If the control fails, a robot's upper arm runs past its range and a cast lug strikes a fixed steel block. This part softens the blow at each end of the block.

- Glued to the block's end face, 30 wide and 18 thick.
- The lug covers only 12 mm of the 18 mm thickness, on the side away from the block's seat.
- The lug swings about an axis 97 mm above the block's middle. It arrives at about 0.3 m/s, and its face meets the block at a changing angle.
- At the end of normal travel the lug is still 27 mm from the block's end and mustn't touch.
- Give at least 12 mm under the blow. The arm brings up to 280 J.
- It may be replaced after one crash.
- Grease and welding dust.
- 600 a year.

The buffer must be soft enough to give half its length and tough enough not to split, so I use polyurethane of 95 Shore A. It resists grease and bonds well to steel. At 600 a year it is milled from plate with sharp cutters; a mould isn't needed.

It is 24 mm long, which leaves 3 mm to the lug at the end of normal travel. It can give about 15 mm. Width and thickness match the block's 30 × 18 mm end, so the whole face is glued.

The nose is a half round of 15 mm radius. The lug's face turns as it comes in, and a square end would be struck on one corner and peeled off.

Spread over 15 mm, 280 J means a peak of about 37 kN. The lug covers only 12 mm of the thickness, so about 7.5 of the 11 cm³ of polyurethane take it. That is severe, and a drop test with the same overlap must show whether it holds.

CAD program (build123d, mm):

```python
"""Shoulder buffer."""

import math
from build123d import *

ADD = Mode.ADD
HOME = Location()


def spot(at, x=0, y=0, z=0):
    return (at * Pos(x, y, z)).position


def way(at, x=0, y=0, z=1):
    return spot(at, x, y, z) - at.position


def bends_of(outline):
    """Start, middle and end of the arc at each circle of an outline."""
    normals = [math.atan2(b[1] - a[1], b[0] - a[0]) - math.acos((a[2] - b[2]) / math.dist(a[:2], b[:2])) for a, b in zip(outline, outline[1:] + outline[:1])]
    arcs = []
    for k, (x, y, r) in enumerate(outline):
        sweep = (normals[k] - normals[k - 1]) % math.tau - math.tau * (r < 0)
        arcs.append([(x + r * math.cos(normals[k - 1] + sweep * t), y + r * math.sin(normals[k - 1] + sweep * t)) for t in (0, 0.5, 1)])
    return arcs


def sketch(outline, at=HOME):
    arcs = bends_of([(*p, 0)[:3] for p in outline])
    with BuildSketch(Plane(at)) as drawn:
        with BuildLine():
            for before, arc in zip(arcs[-1:] + arcs, arcs):
                Line(before[2], arc[0])
                if math.dist(arc[0], arc[1]) > 1e-6:
                    ThreePointArc(*arc)
        make_face()
    return drawn.sketch


def prism(outline, z0, z1, at=HOME, mode=ADD):
    extrude(sketch(outline, at * Pos(0, 0, z0)), z1 - z0, dir=way(at), mode=mode)


stop_block_wide = 30
stop_block_thick = 18
shoulder_buffer = [(1, 1 - stop_block_wide / 2, 1), (9, 0, stop_block_wide / 2), (1, stop_block_wide / 2 - 1, 1)]

with BuildPart() as part:
    prism(shoulder_buffer, 0, stop_block_thick)

result = part.part
```
